- A bar over the middle of a wardrobe drawer. It keeps the drawer's rear from tipping up when it is pulled out, and holds the block that stops it.
- Datum: the inner face of the front rail. The rear rail is 420 behind it. Both rails are 33 high and carry the floor on top.
- Each rail has a mortise 20.2 wide, 10.2 high and 20 deep at mid-height.
- The drawer's back passes 3.5 below the rails' undersides. Slide tape, 40 wide and 1 thick, is stuck under the bar from 105 to 420.
- The stop block, 12 thick and 24 wide, lies under it from 25 to 105, on two 4 × 30 screws at 53 and 77.
- Loads: 100 N up, about 112 behind the datum; an estimated 800 N forward on the block.
- 1600 needed yearly.

Screws that take repeated blows want a dense wood, so the bar is beech. It is 40 wide, so the tape lies on wood over its full width, and its edges are left square for the same reason.

The height of 33 matches the rails. The underside is then level with theirs, which leaves the drawer 2.5 below the tape, and the top helps to carry the floor.

Bending is slight: 100 × 112 × 308 / 420 = 8200 N·mm, over a section modulus of 7260 mm³, is 1.1 MPa. The height comes from the rails, not from strength.

The tenons are 20 × 10 and 18 long, which leaves 2 for chips in each mortise; the bar measures 456 over them. Two pilot holes in the underside, 2.8 across and 18.5 deep, place the block and keep the screws from splitting the bar.

The model, in FreeCAD:

```python
"""Kicker, drawn about its middle: y runs rearward from 210 behind the front rail's inner face, and z runs up."""

import FreeCAD as App
import Part
from FreeCAD import Vector

BOTH = (-1, 1)
DEPTH = 480
STUB_TENON_T, STUB_TENON_L, STUB_TENON_W = 10, 18, 20
SHORT_SCREW_D, SHORT_SCREW_L = 4, 30
UPPER_H = 33
RAIL_T = 30
RUNNER_W = 40
DRAWER_L, TRAVEL = 450, 300
FRONT_T = 20
BACK_T = 15
STOP_L = 80
STOP_T = 12
STOP_PITCH = 24
INSIDE_L = DRAWER_L - FRONT_T - BACK_T
STOP_FACE = FRONT_T + INSIDE_L - TRAVEL  # where the drawer's back meets the stop, from the front rail's outer face

RUNNER_L = DEPTH - 2 * RAIL_T
PILOT_D = round(0.7 * SHORT_SCREW_D, 1)
PILOT_DEPTH = SHORT_SCREW_L - STOP_T + 0.5


def centred_box(x, y, z):
    return Part.makeBox(x, y, z, Vector(-x / 2, -y / 2, -z / 2))


pilots = [
    Part.makeCylinder(
        PILOT_D / 2,
        PILOT_DEPTH,
        Vector(0, STOP_FACE + (s * STOP_PITCH - STOP_L - DEPTH) / 2, -UPPER_H / 2),
    )
    for s in BOTH
]

runner = centred_box(RUNNER_W, RUNNER_L, UPPER_H)
tenons = centred_box(STUB_TENON_W, RUNNER_L + 2 * STUB_TENON_L, STUB_TENON_T)

result = runner.fuse(tenons).cut(pilots)
Part.show(result)
```
